- Tray that holds the battery cell and circuit board of a prosthetic leg on the metal shin's flat front wall, and gives their lid's gasket a surface to seal on.
- Datum: the wall's upper end, on its centre line. The flat is 170 mm long, and gussets leave 47 mm of width near its top, of which 44.4 mm is flat between the fillets at their feet.
- Three metal posts stand on the centre line 9, 73 and 159 mm down, each 8.3 mm thick at the wall. The lid is screwed to them.
- Cell: 34 × 51.5 × 8 mm, taped on, starting 15 mm down.
- Board: 34 × 52 mm, centred 108 mm down and 4 mm off the wall. Its two M2 screws are 13.5 mm to either side, at 93 and 123 mm, on opposite corners; seen from the front, the upper one is on the left.
- Leads come through the wall in a 30 × 12 mm window centred 147 mm down, and in a 7 mm hole 70 mm down and 11 mm left of centre, seen from the front.
- The gasket is 3.5 mm wide.
- 2,000 a year.

The wall already gives stiffness and the posts take the lid's screws, so the tray can be thin. I mould it in PC-ABS, 1.5 mm thick, and glue it to the wall. It also keeps the cell and the board's underside off the metal.

The plate is 44 mm wide and 166.8 mm long, which uses the flat and stays clear of the gussets. Its corners are rounded to 9 mm so that the gasket follows without a kink. A smooth margin is left all round for the gasket to press on.

The posts pass through 8.6 mm holes, just clear of their feet. The window and the 7 mm hole repeat those in the wall, so one plug can seal both layers.

Two pillars, 5.6 mm thick at the root, hold the board 4 mm off the wall. Each has a 3 mm hole for a brass M2 insert, since screws cut straight into plastic would wear it when the board is changed.

The model, in FreeCAD:

```python
"""Carrier."""

import math
import FreeCAD as App
import Part
from FreeCAD import Vector

CARRIER_HALF, CARRIER_ENDS, CARRIER_THICK = 22, (-168, -1.2), 1.5
POSTS = (-9, -73, -159)
POST_D = 7
BOARD_AT = (0, -108, 4)
BOARD_SCREWS = [(-13.5, 15), (13.5, -15)]
LEAD_WINDOW, HALL_HOLE = (-15, 15, -153, -141, 3), (-11, -70, 7)


def slope(degrees):
    return math.tan(math.radians(degrees))


def oblong(u0, u1, v0, v1, radius):
    """A plate as thick as the carrier, with rounded corners."""
    plate = Part.makeBox(u1 - u0, v1 - v0, CARRIER_THICK, Vector(u0, v0, 0))
    corners = [e for e in plate.Edges if e.BoundBox.ZLength > CARRIER_THICK / 2]
    return plate.makeFillet(radius, corners)


carrier = oblong(-CARRIER_HALF, CARRIER_HALF, *CARRIER_ENDS, 9)

openings = [oblong(*LEAD_WINDOW)]
openings.append(Part.makeCylinder(HALL_HOLE[2] / 2, CARRIER_THICK, Vector(*HALL_HOLE[:2], 0)))
for v in POSTS:
    openings.append(Part.makeCylinder(POST_D / 2 + 0.8, CARRIER_THICK, Vector(0, v, 0)))
carrier = carrier.cut(openings)

for u, v in BOARD_SCREWS:
    at = Vector(u, BOARD_AT[1] + v, 0)
    boss = Part.makeCone(5.6 / 2, 5.6 / 2 - BOARD_AT[2] * slope(1.5), BOARD_AT[2], at)
    carrier = carrier.fuse(boss).removeSplitter()
    carrier = carrier.cut(Part.makeCylinder(3 / 2, BOARD_AT[2], at))

result = carrier.removeSplitter()
Part.show(result)
```
